In a robot wrist's right prong two bearings sit in line, and we need the piece that closes the first and houses the second. Zero is the floor of a 78 mm recess in the prong, 2.5 deep; count outward.

The first bearing's outer ring, 37 mm, stands 1.5 proud of zero. Inside it turns the wrist's 25 mm trunnion, which also ends at 1.5. The second bearing, 8 × 19 × 6, sits from 2.5 to 8.5 on the input shaft and must be free to slide endways. A belt pulley reaches over this place with a 46 mm cup whose floor is at 10.8; its 10.5 mm hub runs in to the bearing. The belt pulls with about 70 N plus its tension.

The prong has three M3 threads on 68 mm. Four driver holes, out to radius 31, must end up covered. 400 a year, near grease and dust.

The two bearings must share one centre, so the retainer takes its position from the first bearing's ring and not from its screws. A 37 mm seat fits over the proud ring, and a 19 mm seat for the second bearing is turned in the same set-up. The part is turned from 6061 bar.

The 76 mm flange is 2.5 mm thick, flush with the prong, and covers the driver holes. Three M3 screws hold it. A 42 mm boss rises into the pulley's cup with 2 mm to spare all round and ends at 10, short of the cup's floor. The 19 mm seat runs on to 9.2, which leaves the bearing 0.7 mm to float outward. A 16 mm opening at the end lets the pulley's hub through and keeps most dirt out. The 37 mm seat runs on to 2.2, so its floor stays 0.7 mm clear of the turning trunnion.

CAD program (CadQuery, mm):

```python
"""Bearing retainer. z counts outward from the wrist's centre; the recess floor, the brief's zero, is at z = 69."""

import cadquery as cq

CLEAR = {3: 3.4, 4: 4.5, 5: 5.5, 6: 6.6, 8: 9, 10: 11, 16: 18}
BEARINGS = {"688": (8, 10.6, 16, 5), "698": (8, 11.5, 19, 6), "6000": (10, 15.1, 26, 8), "6805": (25, 28.8, 37, 7), "6818": (90, 98, 115, 13), "RA6008": (60, 66, 76, 8)}
FORK_FLOOR = 71.5
SUPPORT_X = 63.5
TRUNNION_END = SUPPORT_X + BEARINGS["6805"][3]
RETAINER_D = 76
RETAINER_SEAT = TRUNNION_END - 1.5
SUPPORT_SEAT_D = BEARINGS["6805"][2]  # the prong's seat for the first bearing, the support bearing, whose outer ring floats endways
TRUNNION_BORE_D = BEARINGS["698"][2]

# (diameter, z) with z rising
OUTSIDE = [(RETAINER_D, RETAINER_SEAT), (RETAINER_D, FORK_FLOOR), (42, FORK_FLOOR), (42, 76), (36, 79)]
INSIDE = [
    (SUPPORT_SEAT_D + 0.6, RETAINER_SEAT),
    (SUPPORT_SEAT_D, RETAINER_SEAT + 0.3),
    (SUPPORT_SEAT_D, TRUNNION_END + 0.7),
    (23, TRUNNION_END + 0.7),
    (23, TRUNNION_END + 1.2),
    (TRUNNION_BORE_D + 0.6, TRUNNION_END + 1.2),
    (TRUNNION_BORE_D, TRUNNION_END + 1.5),
    (TRUNNION_BORE_D, 78.2),
    (16, 78.2),
    (16, 79),
]  # the support bearing centres it

retainer = (
    cq.Workplane("XZ")
    .polyline([(d / 2, z) for d, z in OUTSIDE + INSIDE[::-1]])
    .close()
    .revolve(360, (0, 0), (0, 1))
)

retainer_holes = (
    cq.Workplane("XY", origin=(0, 0, RETAINER_SEAT))
    .polarArray(68 / 2, 47, 360, 3)
    .circle(CLEAR[3] / 2)
    .extrude(FORK_FLOOR - RETAINER_SEAT)
)

result = retainer.cut(retainer_holes)
```
